A servo motor hangs shaft-down in a robot's turret and drives a large gear beside it. Design the small gear on its shaft. Distances run from the motor's mounting face along the shaft.

- Shaft: 19 mm, with a shoulder at 4 mm and its end at 44 mm; M6 thread in the end; 6 mm key from 9 to 41 mm, standing 2.4 mm proud.
- Mating gear: 60 teeth, module 2, 20°, axis 80 mm away, teeth from 29 to 47 mm.
- Room: a bore of 52 mm, open toward the gear, down to 53 mm, including whatever holds the part on.
- Torque 14.3 N m peak, reversing, at up to 2760 rpm, in grease.
- It must come off the shaft for service.
- Quantity: 300 a year.

The 80 mm centre distance at module 2 leaves 20 teeth for this gear, 44 mm over the tips. The toothed length is 20 mm, from 25 to 45 mm, so 16 mm runs in mesh. A plain 30 mm hub, 21 mm long, reaches up to the shaft's shoulder and sets the height.

The peak tooth force is 14.3 N m / 20 mm = 715 N. Root stress is only about 70 MPa, but flank pressure near 580 MPa calls for hardened teeth, hence 16MnCr5, hobbed and case hardened, with a ground bore.

The keyway runs right through, so it can be broached. Under the teeth it leaves nearly 5 mm to the root circle. The pinion ends 1 mm beyond the shaft, so that a plate under the M6 screw presses on the gear and not on the shaft.

The model, in CadQuery:

```python
"""Pinion; z = 0 is the hub's end on the shaft's shoulder, 4 mm from the motor's mounting face, and z runs toward the shaft's end."""

import math
import cadquery as cq

LEAD = 0.5  # lead-in chamfer of seats and spigots

SHAFT_D = 19
KEY = 6
MODULE = 2
PINION_TEETH = 20
BACKLASH = 0.1
PINION_W = 20
PINION_L = 41
PINION_HUB_D = 30


def polar(r, angle):
    return r * math.cos(math.radians(angle)), r * math.sin(math.radians(angle))


def gear_outline(plane, teeth):
    """Involute teeth, 20 degrees, the first on +x."""
    pitch = MODULE * teeth / 2
    base, tip, root = pitch * math.cos(math.radians(20)), pitch + MODULE, pitch - 1.25 * MODULE

    def involute(r):
        a = math.acos(min(base / r, 1))
        return math.tan(a) - a

    def half(r):
        return math.degrees((math.pi * MODULE / 2 - BACKLASH) / (2 * pitch) + involute(pitch) - involute(r))

    radii = [base + (tip - base) * k / 5 for k in range(6)]
    outline = plane.moveTo(*polar(root, -half(base)))
    for k in range(teeth):
        a = 360 * k / teeth
        up = [polar(r, a - half(r)) for r in radii]
        down = [polar(r, a + half(r)) for r in radii[::-1]]
        outline = (
            outline.lineTo(*up[0])
            .spline(up[1:], includeCurrent=True)
            .threePointArc(polar(tip, a), down[0])
            .spline(down[1:], includeCurrent=True)
            .lineTo(*polar(root, a + half(base)))
            .threePointArc(polar(root, a + 180 / teeth), polar(root, a + 360 / teeth - half(base)))
        )
    return outline.close()


def keyway():
    """Width of a hub's keyway (DIN 6885) and its reach from the axis."""
    return KEY + 0.04, SHAFT_D / 2 + 0.47 * KEY


def make_pinion():
    gear = gear_outline(cq.Workplane("XY", origin=(0, 0, PINION_L - PINION_W)), PINION_TEETH).extrude(PINION_W)
    width, reach = keyway()
    slot = cq.Workplane("XY", origin=(0, 0, -1)).box(reach, width, PINION_L + 2, centered=(False, True, False))
    # the two smallest radii are the bore's ends and the hub's ends
    bore_ends = cq.selectors.RadiusNthSelector(0)
    hub_ends = cq.selectors.RadiusNthSelector(1)
    return (
        cq.Workplane("XY")
        .circle(PINION_HUB_D / 2)
        .extrude(PINION_L - PINION_W)
        .union(gear)
        .faces(">Z")
        .workplane(origin=(0, 0, 0))
        .hole(SHAFT_D + 0.02)
        .edges(bore_ends + hub_ends)
        .chamfer(LEAD)
        .cut(slot)
    )


result = make_pinion()
```
